A robot's wrist tilts on one servo and carries a second that rolls the hand; this part connects them. From the tilt axis, x towards the hand and z up, the first servo presents a horn and an idler disc with outer faces at 37.4 mm across y, each 19.2 mm wide with four M3 threads on a 14 mm circle. The second servo's front face lies at x = 50.9, its shaft at z = −14.5 pointing forward and its case reaching up to z = 20.6. That face has M2 threads at y = ±10.25, z = −6.2 and 14.5, and a panel 13.8 mm wide, 1.5 mm proud, above the shaft. The hand turns in front of it from x = 53.6. A 4.5 mm cable sleeve has to be tied below one side near x = 31. Either servo can stall at 2.94 N m, and 2,000 wrists are built a year.

The hand's servo wants a plate on its front face, and the tilt joint wants a leg on each disc. One U-shaped fold of 1.5 mm 5052-H32 gives both, with the legs 37.7 mm apart inside.

The front plate is slotted 14.2 mm wide for the servo's panel and opened to 10.3 mm radius round the horn. That cuts it through at the bottom, so a crown rising to z = 28 ties the halves together, with 6.4 mm of sheet above the slot. Its outside is at x = 52.4, only 1.2 mm from the turning hand, so the M2 screws are countersunk. Their holes are drilled after folding.

Each leg narrows to about 9.7 mm behind its round end. If the horn's leg takes the full stall torque there, the stress is 2,940 × 6/(1.5 × 9.7²) = 125 MPa, below the sheet's yield of about 190 MPa. A window in the leg leaves a bar 8.7 mm deep at its lower edge, round which the sleeve is tied.

The part in CadQuery (millimetres):

```python
"""Wrist yoke."""

import math
import cadquery as cq

WRIST_REACH, WRIST_DROP = 53.6, 14.5
T = 1.5
BEND_R = T  # every bend's radius is its sheet's thickness, the least that 5052-H32 bears
M2_HOLE = 2.2
M3_HOLE = 3.2
M2_SINK = 3.8
SERVO_TAIL = 35.1
SERVO_FACE = 16
CASE_HOLE_Y = 10.25
NEAR_HOLE = 8.3
FRONT_HOLE = 29
HORN_FACE = 18.7
HORN_PCD = 14
HORN_ROOM = 10.3  # radius that brackets leave round a horn
HORN_WINDOW, LEG_R = 11.5, 10  # a yoke's leg on a horn
FORK_PLAY = 0.3
HORN_FORK = HORN_FACE + FORK_PLAY / 2
PANEL_SLOT = 7.1  # half the slot that a servo's front panel stands in
ROLL_SERVO_X = WRIST_REACH - HORN_FACE
WRIST_WEB = ROLL_SERVO_X + SERVO_FACE
WRIST_TOP, WRIST_CROWN, WRIST_VEE = 19, (9.5, 28), (15.5, -1.5, 3)
WRIST_WINDOW = [(26, -1.3, 1), (43.3, -1.3, 2.5), (43.3, 10.3, 1.5), (37.6, 10.3, 2.5)]
SIDES = (1, -1)


def shape(*corners):
    """A polygon as a sketch; a corner is (x, y) or (x, y, radius)."""
    points = [c[:2] for c in corners]
    sketch = cq.Sketch().polygon([*points, points[0]])
    for x, y, radius in [c for c in corners if len(c) == 3]:
        sketch = sketch.vertices(cq.selectors.NearestToPointSelector((x, y, 0))).fillet(radius).reset()
    return sketch


def both(*corners):
    """Corners on the +y side, followed by their mirror images."""
    return [*corners, *[(c[0], -c[1], *c[2:]) for c in reversed(corners)]]


def across(x):
    """The plane at x, with z as its first axis and y as its second; it extrudes toward -x."""
    return cq.Plane(origin=(x, 0, 0), xDir=(0, 0, 1), normal=(-1, 0, 0))


WRIST_SINKS = [(j * CASE_HOLE_Y, x - WRIST_DROP) for j in SIDES for x in (NEAR_HOLE, FRONT_HOLE)]

half, back = HORN_FORK - BEND_R, WRIST_WEB - BEND_R

# web
face = across(WRIST_WEB + T)
web = (
    cq.Workplane(face)
    .placeSketch(shape(*both((WRIST_CROWN[1], WRIST_CROWN[0], 7), (WRIST_TOP, half), (-LEG_R, half))))
    .extrude(T)
)
panel_slot = (
    cq.Workplane(face)
    .center((SERVO_TAIL + 1) / 2 - WRIST_DROP, 0)
    .rect(SERVO_TAIL + 1, 2 * PANEL_SLOT)
    .extrude(T)
    .edges("|X")
    .fillet(1.5)
)
horn_room = cq.Workplane(face).center(-WRIST_DROP, 0).circle(HORN_ROOM).extrude(T)
web = web.cut(panel_slot).cut(horn_room)

# bend
diagonal = math.sqrt(0.5)
bend = (
    cq.Workplane("XY", origin=(0, 0, -LEG_R))
    .moveTo(WRIST_WEB, half)
    .threePointArc((back + T * diagonal, half + T * diagonal), (back, HORN_FORK))
    .lineTo(back, HORN_FORK + T)
    .threePointArc((back + 2 * T * diagonal, half + 2 * T * diagonal), (WRIST_WEB + T, half))
    .close()
    .extrude(WRIST_TOP + LEG_R)
)

# leg
x, z, _ = WRIST_VEE
tangent = LEG_R * math.sqrt(0.5)
outline = (
    shape(
        (0, -LEG_R),
        (back, -LEG_R),
        (back, WRIST_TOP),
        (x + WRIST_TOP - z, WRIST_TOP, 3),
        WRIST_VEE,
        (tangent, tangent),
    )
    .circle(LEG_R)
    .clean()
)
leg = cq.Workplane("XZ", origin=(0, HORN_FORK + T, 0)).placeSketch(outline).extrude(T)

yoke = web
for part in (bend, leg):
    yoke = yoke.union(part).union(part.mirror("XZ"))

# windows through both legs, and the four screw notches by which a leg sits on a horn
reach = HORN_FORK + 2 * T
yoke = yoke.cut(cq.Workplane("XZ").placeSketch(shape(*WRIST_WINDOW)).extrude(reach, both=True))
yoke = yoke.cut(cq.Workplane("XZ").circle(HORN_WINDOW / 2).extrude(reach, both=True))
for angle in (45, 135):
    yoke = yoke.cut(
        cq.Workplane("XZ").slot2D(HORN_PCD + M3_HOLE, M3_HOLE, angle).extrude(reach, both=True)
    )

# countersunk holes for the servo's case
result = (
    yoke.copyWorkplane(cq.Workplane("YZ", origin=(WRIST_WEB + T, 0, 0)))
    .pushPoints(WRIST_SINKS)
    .cskHole(M2_HOLE, M2_SINK, 90)
)
```
